Design the moving member of a tripod's ball head, the piece that carries the camera clamp. Use the centre of rotation as datum.

It is gripped between two plastic seats, both cut to a 30 mm sphere. The head's body round them has a 19 mm radius, with a 12 mm wide notch down one side; the camera must be able to lie over until it is horizontal there. The clamp's underside is 26.5 mm above the centre. It has a groove 10.2 mm wide and 1.7 mm deep, and an M5 countersunk screw comes down through it, reaching 7.2 mm below that underside.

The worst load is 30 N acting 95 mm from the centre with the camera lying over. The surface must stay smooth through years of grit. 50,000 a year.

Sphere and stem are one piece of 6061-T6, so there is no joint to work loose. A round tool finishes both in one pass, and hard anodising keeps grit from scoring the ball.

The stem is 11 mm thick and lies in the 12 mm notch with 0.5 mm on each side. At its thinnest, round the M5 hole, it sees 30 N × 78 mm = 2.3 N·m, which is 19 MPa. A 1.6 mm fillet eases it into the sphere. The stem stays straight to about 21 mm from the centre, past the body's 19 mm radius, so it can drop fully into the notch. Then it flares to 17 mm to give the clamp a broad seat.

On top, a tongue 10 mm wide and 1.5 mm high fits the clamp's groove, so turning the camera can't unscrew it. The M5 thread is 10.5 mm deep from the tongue's top, and the screw uses 8.7 mm of it.

The model, in CadQuery:

```python
"""Ball."""

from math import sqrt
import cadquery as cq

BALL_D = 30
STEM_D = 11
STEM_TOP = 26.5
TONGUE_W = 10
TONGUE_H = 1.5

# height at which the stem leaves the ball
NECK_Z = sqrt((BALL_D / 2) ** 2 - (STEM_D / 2) ** 2)

ball = (
    cq.Workplane("XZ")
    .moveTo(0, -BALL_D / 2)
    .threePointArc((BALL_D / 2, 0), (STEM_D / 2, NECK_Z))
    .lineTo(STEM_D / 2, STEM_TOP - 4)
    .lineTo(8.5, STEM_TOP - 1)
    .lineTo(8.5, STEM_TOP + TONGUE_H)
    .lineTo(0, STEM_TOP + TONGUE_H)
    .close()
    .revolve(360, (0, 0), (0, 1))
)
ball = ball.edges(cq.selectors.NearestToPointSelector((0, 0, STEM_TOP - 4))).fillet(4)
ball = ball.edges(cq.selectors.NearestToPointSelector((0, 0, NECK_Z))).fillet(1.6)

# the tongue keys the clamp
shoulders = (
    cq.Workplane("XY", origin=(0, 0, STEM_TOP))
    .rarray(TONGUE_W + 10, 1, 2, 1)
    .rect(10, 20)
    .extrude(TONGUE_H)
)
ball = ball.cut(shoulders)

result = (
    ball.faces(">Z")
    .workplane(origin=(0, 0, STEM_TOP + TONGUE_H))
    .cboreHole(4.2, 5, 10.5, 13)
)
```
